Two people lift a 50 kg robot by a handle on each side of its box. Design the bare handle; 400 are needed a year. The datum is the box wall's outer face, midway between the handle's two feet: Y outward, Z up.

- Feet: two plates 6 mm thick, flat on the wall, with 10.2 mm holes 140 mm apart at z 0. The handle is welded into them.
- An M5 screw stands 10 mm out of the wall at the centre of each hole.
- Grip: bought, for 10 mm rod, 112 mm long, 26 mm across and up to 31 mm near its ends. It is slit lengthwise, so that it goes on after welding.
- The box's lid stands 2.5 mm out from the wall between z 10 and 50, and must lift off upward.
- One lid screw, 20 mm to one side at z 19, needs a straight way for its key.
- Load on one handle: 490 N up, or 300 N outward.
- Gloved hands, rain, roof dirt.

The grip sets the rod at 10 mm. The legs are 140 mm apart, and a 14 mm bend radius leaves exactly 112 mm straight between the bends for it.

Each leg runs straight out towards a bend 23 mm from the wall, which clears the lid, then rises at 67°. That puts the grip 46 mm from the wall and 55 mm up: about 31 mm remain for fingers beside the lid, and the key passes below the grip.

The steep leg also keeps the lever short. Upward, each leg carries 245 N at 40.4 mm from the foot's face. The tapped rod has a section modulus of 92 mm³ there, which gives 108 MPa; 300 N outward gives about 90. Type 304 yields at 205, welds well and needs no paint.

The rod is bent cold, then tapped M5, 12 mm deep, at both ends after welding, so heat can't spoil the threads.

The part in FreeCAD (millimetres):

```python
"""Carry handle."""

import math
import FreeCAD as App
import Part
from FreeCAD import Vector

PY = Vector(0, 1, 0)
PITCH = {3: 0.5, 4: 0.7, 5: 0.8, 6: 1, 8: 1.25, 10: 1.5}
HANDLE_SPAN = 140
HANDLE_ROD = 10
HANDLE_BEND = 14
HANDLE_STUB = 23
HANDLE_LEG = 60
HANDLE_RISE = 67
HANDLE_TAP = 12


def polar(r, degrees, centre=(0, 0)):
    return (centre[0] + r * math.cos(math.radians(degrees)), centre[1] + r * math.sin(math.radians(degrees)))


def mirrored(*half):
    """The points of an outline that is symmetric about x = 0."""
    return [*half, *[Vector(-p.x, p.y, p.z) for p in reversed(half)]]


def tapped(shape, at, along, size, depth):
    pitch = PITCH[size]
    d = round(size - pitch, 2)
    drill_depth = depth + 3 * pitch
    shape = shape.cut(Part.makeCylinder(d / 2, drill_depth, at, along))
    shape = shape.cut(Part.makeCone(d / 2, 0, 0.3 * d, at + along * drill_depth, along))
    return shape.cut(Part.makeCylinder(size / 2, depth, at, along))


HANDLE_TIP = polar(HANDLE_LEG, HANDLE_RISE, (HANDLE_STUB, 0))
HANDLE_PATH = mirrored(
    Vector(HANDLE_SPAN / 2, 0, 0),
    Vector(HANDLE_SPAN / 2, HANDLE_STUB, 0),
    Vector(HANDLE_SPAN / 2, *HANDLE_TIP),
)


def bent_rod(path, d, radius):
    edges = []
    start = path[0]
    for before, corner, after in zip(path, path[1:], path[2:]):
        u = (before - corner).normalize()
        v = (after - corner).normalize()
        half_angle = u.getAngle(v) / 2
        setback = radius / math.tan(half_angle)
        arc_start = corner + u * setback
        arc_end = corner + v * setback
        arc_mid = corner + (u + v).normalize() * (radius / math.sin(half_angle) - radius)
        edges.append(Part.LineSegment(start, arc_start).toShape())
        edges.append(Part.Arc(arc_start, arc_mid, arc_end).toShape())
        start = arc_end
    edges.append(Part.LineSegment(start, path[-1]).toShape())
    section = Part.Wire([Part.Circle(path[0], path[1] - path[0], d / 2).toShape()])
    return Part.Wire(edges).makePipeShell([section], True, False)


handle = bent_rod(HANDLE_PATH, HANDLE_ROD, HANDLE_BEND)
for end in (HANDLE_PATH[0], HANDLE_PATH[-1]):
    handle = tapped(handle, end, PY, 5, HANDLE_TAP)

result = handle
Part.show(result)
```
